The knob on a window crank has to spin freely while the hand carries it round. This pin joins the two: it comes from below through a 5 mm hole in the crank's eye, 7 mm long and 7.5 mm across outside, and ends in a blind hole in the zinc knob, 4 mm across and 15 mm deep. The knob should ride 0.5 mm above the eye and never pull off. A hard push of 100 N acts halfway up the knob, 10 mm above its lower end. Below the eye there are 6 mm to the window sill. Rooms may be damp, and 50,000 pins are used each year.

The pin turns in the crank and is fixed in the knob. Its shank is 4.88 mm across, 0.12 mm under the hole, and 7.5 mm long. The knob is pressed down to the shoulder at its end, which sets the 0.5 mm gap whatever the pressing force.

Above the shoulder, an 11 mm knurl measures 4.1 mm over its crests and bites 0.1 mm tight into the 4 mm hole. Its tapered end leads it in, and 4 mm of hole stays free beyond it.

The head is 6.8 mm across and 1.5 mm thick, with a rounded edge, which leaves most of the room above the sill.

Bending is worst where the knurl starts: 100 × 10 / 6.3 = 160 MPa on a 4 mm section. Cold-headed C10C wire carries that. Head and shoulder form in the header, the knurl is rolled, and the pin is zinc-plated.

The model, in CadQuery:

```python
"""Knob pin. z = 0 under the head. The knob seats on the shoulder, which leaves it free to spin in the eye.
The knurl is drawn plain, at the size over its crests"""

import cadquery as cq

RUN_PLAY = 0.06
EYE_H = 7
EYE_HOLE = 5
KNOB_HOLE = 4
KNOB_PLAY = 0.5
KNOB_PIN_HEAD_D, KNOB_PIN_HEAD_H, KNURL_L, KNURL_TIGHT = 6.8, 1.5, 11, 0.1


def turned(*outline):
    """A round piece about z, from its outline of (radius, z)."""
    return cq.Workplane("XZ").polyline(outline).close().revolve(360, (0, 0), (0, 1))


head, shank, knurl, shoulder = KNOB_PIN_HEAD_D / 2, EYE_HOLE / 2 - RUN_PLAY, (KNOB_HOLE + KNURL_TIGHT) / 2, EYE_H + KNOB_PLAY
pin = (
    turned((0, -KNOB_PIN_HEAD_H), (head, -KNOB_PIN_HEAD_H), (head, 0), (shank, 0), (shank, shoulder),
           (knurl, shoulder), (knurl, shoulder + KNURL_L - 1), (knurl - 0.3, shoulder + KNURL_L), (0, shoulder + KNURL_L))
    .faces("<Z").edges().fillet(KNOB_PIN_HEAD_H / 2)
)

result = pin
```
